A desk robot's head turns on a 20 mm tube through the torso roof, whose own bearing is only 2.6 mm long, so the tube needs a second one near the gear at its lower end. With heights from the roof's inner face, the seat in the roof is 28 mm across, narrows at 45° to 23.6 mm and ends at +3, with a keyway 3.2 mm wide at the front; the gear's hub has its top at -10.7, and its teeth, at -13.3, load the tube sideways with 27 N. The collar must also stop a lug on the gear, 6.2 mm wide, between radii of 12 and 13.75 mm and up to -7.7, at 50° either side of its middle position at 135° (0° is the robot's left, 90° its back); the neck runs in grease, and 100 are needed a year.

The closer the second bearing sits to the teeth, the less the tube leans. So the collar reaches down to -10.4, leaving 0.3 mm over the gear's hub, which also keeps the head from being lifted off.

Its lowest 3 mm is the bearing, bored 20.3 mm. With the roof's bearing 13.2 mm above, it carries 27 × 17.6 / 13.2 = 36 N, or 36 / (20 × 3) = 0.6 MPa. Higher up the bore opens to 20.9 mm and holds grease.

Outside it is 23.4 mm across, with a cone that centres it in the roof while the glue sets. A key 3 mm wide sets its angle and takes the turning load of the stops. These are two ribs, 3 mm wide, out to 13.75 mm radius and running the full height up to the roof. Their flat faces meet the lug squarely.

It is solid PLA, printed upright, cone down with a brim, so that the bearing is round.

The model, in build123d:

```python
"""Neck collar. Glued in the roof's cone. The tube runs in its foot, just over the gear, and its waist holds the grease; z = 0 is the foot."""

from build123d import *

neck_stop = 50
play = 0.3
glue_gap = 0.2
lead = 0.4  # lead-in chamfer
wall = 1.6
torso_h = 60
recess_d, recess_h = 28, 3
neck_gap = 5
tube_d = 20
tube_l = 25.5
tab_t = 2
tube_end = torso_h + neck_gap + wall + tab_t - tube_l
module = 1.25
ring_teeth = 20
ring_t = 4
ring_hub = 0.6
stop_angle = 135
stop_w = 6.2
stop_rib_w = 3
ring_r = module * (ring_teeth / 2 + 1)
collar_d, collar_flange_t, collar_land, collar_key_w, collar_key_t, end_play = 23.4, 1.2, 3, 3, 1, 0.3
collar_seat = torso_h - wall + recess_h
collar_z = tube_end + ring_t + ring_hub + end_play  # the collar reaches down to the gear, as the neck's second bearing


def collar_key(grow=0.0):
    """A strip up the front of the collar's cone, which clocks it in the roof; z = 0 is the inside of the roof."""
    r = recess_d / 2 + collar_key_t - glue_gap / 2 + grow
    with BuildPart() as key:
        with BuildSketch(Plane.YZ):
            Polygon((-collar_d / 2 + lead, recess_h), (recess_h - r, recess_h), (-r, 0), (-r, -collar_flange_t), (-collar_d / 2 + lead, -collar_flange_t), align=None)
        extrude(amount=collar_key_w / 2 + grow, both=True)
    return key.part


height, roof = collar_seat - collar_z, torso_h - wall - collar_z
r, bore_r, flange_r = collar_d / 2, (tube_d + play) / 2, (recess_d - glue_gap) / 2
with BuildPart() as collar:
    with BuildSketch():  # the ribs that stop the gear ring's lug
        for side in (1, -1):
            with Locations(Rot(0, 0, stop_angle + side * neck_stop) * Pos(ring_r, side * (stop_w + stop_rib_w) / 2)):
                Rectangle(ring_r / 2, stop_rib_w, align=(Align.MAX, Align.CENTER))
        Circle(ring_r, mode=Mode.INTERSECT)
    extrude(amount=roof)
    with BuildSketch(Plane.XZ):
        under = roof - collar_flange_t
        Polygon((0, 0), (r - lead, 0), (r, lead), (r, under), (flange_r, under), (flange_r, roof), (r, roof + flange_r - r), (r, height), (0, height), align=None)
    revolve(axis=Axis.Z)
    with Locations((0, 0, roof)):
        add(collar_key())
    with BuildSketch(Plane.XZ):
        Polygon((0, 0), (bore_r, 0), (bore_r, collar_land), (bore_r + play, collar_land + 2 * play), (bore_r + play, height), (0, height), align=None)
    revolve(axis=Axis.Z, mode=Mode.SUBTRACT)

result = collar.part
```
